- Fixed axle of a free-running support wheel beside a robot arm's elbow. It also centres the elbow joint. Two a year, the same for both sides.
- Distances run outwards from the arm's middle plane.
- The arm's ear lies from 56 to 70, with a 25 mm bore and twelve M6 screws on a 50 circle.
- Inside the ear, from 48 to 55, one side has a bearing of 25 bore; on the other a 25 mm recess is free to a similar depth.
- Wheel: two bearings 20 × 42 × 12 side by side, from 87 to 111. Their inner rings must be clamped. The clamping plate is 26 across, with four M3 screws on a 12 circle.
- The tyre's middle is at 110. Load is up to 900 N, if the whole machine rests on one wheel.
- Wet and muddy.

The wheel overhangs the ear, so I check bending first. At the root of the 20 mm journal, 900 N × 23 mm = 21 N·m, which gives 26 MPa. Stainless 303 carries that easily, turns well and needs no coating in the wet.

Everything is round about one axis, so this is a turned part. A 24.98 mm spigot passes through the ear to 48. On one side it carries the elbow's bearing and on the other it enters the recess, so one axle suits both.

A 62 mm flange, 6 mm thick, takes the twelve M6 screws. Beyond it a 26 mm neck sets the wheel's distance and ends as the shoulder for the first bearing. The journal stops at 110.5, 0.5 mm short of the outer bearing's nominal face, so that the plate presses on the inner ring and not on the axle. Each bearing may be up to 0.12 mm narrow, the pair 0.24 mm. With a gap of only 0.1 mm, the plate would then meet the axle with 0.14 mm still open at the ring; 0.5 mm leaves the plate at least 0.26 mm clear of it.

The part in OpenSCAD (millimetres):

```openscad
// Elbow axle.

$fn = 96;
eps = 0.01;

LEAD_IN = 0.5;
PRESS = 0.02;
AXLE_PLATE_GAP = 0.5;  // the two bearings may together be 0.24 narrow

M3_D = 3;
M3_PITCH = 0.5;
M6_CLEARANCE = 6.6;

BEARING_6004_BORE = 20;
BEARING_6004_T = 12;

ARM_RECESS_D = 25;
ARM_OUT_PCD = 50;
ARM_OUT_COUNT = 12;

EAR_OUT = 70;
HUB_RING_Z = 111;
AXLE_PLATE_D = 26;
AXLE_PLATE_PCD = 12;
AXLE_FLANGE_D = 62;
AXLE_FLANGE_T = 6;
AXLE_SPIGOT_END = 48;

ELBOW_BEARING_Z = HUB_RING_Z - 2 * BEARING_6004_T;

spigot = (ARM_RECESS_D - PRESS) / 2;
bearing = BEARING_6004_BORE / 2;
flange_z = EAR_OUT + AXLE_FLANGE_T;
end = HUB_RING_Z - AXLE_PLATE_GAP;

module circle_of(pcd, count, start = 0) {
    for (k = [0 : count - 1])
        rotate([0, 0, start + 360 * k / count])
            translate([pcd / 2, 0, 0])
                children();
}

// A hole down from z = 0, open at the top.
module drill(diameter, depth) {
    translate([0, 0, -depth])
        cylinder(d = diameter, h = depth + eps);
}

// Blind tapped holes; the tap drill goes two pitches deeper.
module tap(m, pitch, depth) {
    drill(m, depth);
    drill(m - pitch, depth + 2 * pitch);
}

// The half section of the turned piece, as (radius, z).
module section() {
    polygon([
        [0, AXLE_SPIGOT_END],
        [spigot - LEAD_IN, AXLE_SPIGOT_END],
        [spigot, AXLE_SPIGOT_END + LEAD_IN],
        [spigot, EAR_OUT],
        [AXLE_FLANGE_D / 2, EAR_OUT],
        [AXLE_FLANGE_D / 2, flange_z - LEAD_IN],
        [AXLE_FLANGE_D / 2 - LEAD_IN, flange_z],
        [AXLE_PLATE_D / 2, flange_z],
        [AXLE_PLATE_D / 2, ELBOW_BEARING_Z],
        [bearing, ELBOW_BEARING_Z],
        [bearing, end - LEAD_IN],
        [bearing - LEAD_IN, end],
        [0, end]
    ]);
}

module axle() {
    difference() {
        rotate_extrude()
            section();

        // Clearance holes through the flange
        translate([0, 0, flange_z])
            circle_of(ARM_OUT_PCD, ARM_OUT_COUNT)
                drill(M6_CLEARANCE, AXLE_FLANGE_T + eps);

        // Axle plate screws
        translate([0, 0, end])
            circle_of(AXLE_PLATE_PCD, 4, 45)
                tap(M3_D, M3_PITCH, 7);
    }
}

axle();
```
